Two cross-frames, 180 mm apart, hang an aircraft's equipment pod from the wing. With x across and z up from the pod's datum line, the hull is 90 mm wide and runs from z = -68 to +84, with a skin 0.3 mm thick. Its -x half is set in by 0.4 mm at crown and belly, where the other half laps over it. Two M4 bolts come down at x = ±18, and their tips reach z = 66 to 68. A plywood I-beam passes through: web 2 mm thick and 56 mm high, centred at x = -14, with flanges 20 by 1.5 mm. Cables must pass too. At 3 g the front frame carries 32 N, mostly from the beam. Four frames are made a year, for service down to -45 °C.

The load comes in from the beam and leaves at two bolts near the crown. A flat plywood ring would have nowhere to hold their threads, so I sinter the frame in nylon, with thick and thin places where they are needed.

A rim 10 mm wide and 1.2 mm thick follows the hull 0.45 mm inside its surface, which leaves 0.15 mm for glue under the skin. On the -x half its outside steps in with the hull but its inside does not, so it thins to 0.8 mm at crown and belly. A 1.2 mm web fills one face. It has slots for the I-beam with 0.2 mm of play, and four rounded windows that save weight and pass cables.

At each bolt the rim thickens to a block 10 mm square in plan, starting at z = 68. A brass M4 insert 8 mm long goes in from below. The bolt's pull then draws the insert further into the block and not out of it. As the beam lies off centre, the bolt at x = -18 takes most of the load: 32 x (18 + 14) / 36 = 28 N in the worst case, plus its tightening.

The model, in CadQuery:

```python
"""Pod frame."""

import math
import cadquery as cq

GLUE = 0.2
PLY = 1.5
SHELL = 0.3
M4_CLEAR = 4.5
INSERT_D = 5
INSERT_L = 8
BOLT_X = 18
WAIST = (-68, 84, 45, 2.8)
SHELL_SEAT = SHELL + 0.15
SEAM_STEP = SHELL + 0.1
FRAME_W = 10
FRAME_WEB = 1.2
INSERT_Z = 71
TRAY_X = {"boom": -1, "pod": -15}
TRAY_H = 56
TRAY_T = 2
FLANGE_W = 20


def across(y):
    """A workplane in x and z at y; it faces forward."""
    return cq.Workplane("XZ", origin=(0, y, 0))


def quarter(wide, high, power, waist):
    """Seven evenly spaced points from the centre line towards the waist."""
    turns = [k * math.pi / 400 for k in range(201)]
    fine = [(wide * math.sin(t) ** (2 / power), waist + high * max(math.cos(t), 0) ** (2 / power)) for t in turns]
    run = [0]
    for a, b in zip(fine, fine[1:]):
        run.append(run[-1] + math.dist(a, b))
    points = []
    for k in range(7):
        s = run[-1] * k / 7
        i = max(j for j in range(200) if run[j] <= s)
        t = (s - run[i]) / (run[i + 1] - run[i])
        points.append(tuple(u + (v - u) * t for u, v in zip(fine[i], fine[i + 1])))
    return points


def bulkhead(y, wall, step=SEAM_STEP):
    """The outline that fits inside the hull, drawn at y. power: 2 is an ellipse, 3 is fuller.
    Its -x side is lower by step, above and below."""
    bottom, top, half, power = WAIST
    waist = (bottom + top) / 2
    bottom, top, half = bottom + wall, top - wall, half - wall
    outline = across(y)
    for wide, start, end in ((half, top, bottom), (-half, bottom + step, top - step)):
        first = quarter(wide, start - waist, power, waist)
        last = quarter(wide, end - waist, power, waist)
        way = math.copysign(1, wide)
        outline = outline.spline(
            [*first, (wide, waist), *last[::-1]],
            tangents=[(way * math.dist(first[0], first[1]), 0), (-way * math.dist(last[0], last[1]), 0)],
            parameters=list(range(15)),
            scale=False,
        )
        if wide > 0 and step:
            outline = outline.lineTo(0, bottom + step)
    return outline.close()


tray = TRAY_X["pod"] + TRAY_T / 2
# windows: x, z, width and height
windows = [(0, 50, 56, 26), (0, -48, 48, 20), (19, 0, 34, 56), (-31, 0, 16, 40)]

# rim, with a pad for each bolt
pads = across(FRAME_W / 2).pushPoints([(BOLT_X, INSERT_Z + 5), (-BOLT_X, INSERT_Z + 5)]).rect(FRAME_W, 16).extrude(FRAME_W)
opening = bulkhead(FRAME_W / 2, SHELL_SEAT + 1.2, 0).extrude(FRAME_W).cut(pads)
frame = bulkhead(FRAME_W / 2, SHELL_SEAT).extrude(FRAME_W).cut(opening)

# web, with windows and slots for the tray and its flanges
web = bulkhead(FRAME_W / 2, SHELL_SEAT).extrude(FRAME_WEB)
for x, z, width, height in windows:
    window = across(FRAME_W / 2).center(x, z).rect(width, height).extrude(FRAME_WEB)
    web = web.cut(window.edges("|Y").fillet(min(width, height) * 0.4))
web = web.cut(across(FRAME_W / 2).center(tray, 0).rect(TRAY_T + GLUE, TRAY_H + GLUE).extrude(FRAME_WEB))
web = web.cut(
    across(FRAME_W / 2)
    .center(tray, 0)
    .pushPoints([(0, -(TRAY_H + PLY) / 2), (0, (TRAY_H + PLY) / 2)])
    .rect(FLANGE_W + GLUE, PLY + GLUE)
    .extrude(FRAME_WEB)
)
frame = frame.union(web)

below = cq.Workplane(cq.Plane(origin=(0, 0, INSERT_Z - 3), xDir=(1, 0, 0), normal=(0, 0, -1)))
result = (
    frame.copyWorkplane(below)
    .pushPoints([(-BOLT_X, 0), (BOLT_X, 0)])
    .cboreHole(M4_CLEAR, INSERT_D, INSERT_L, 20)  # the inserts go in from below, against the pull
)
```
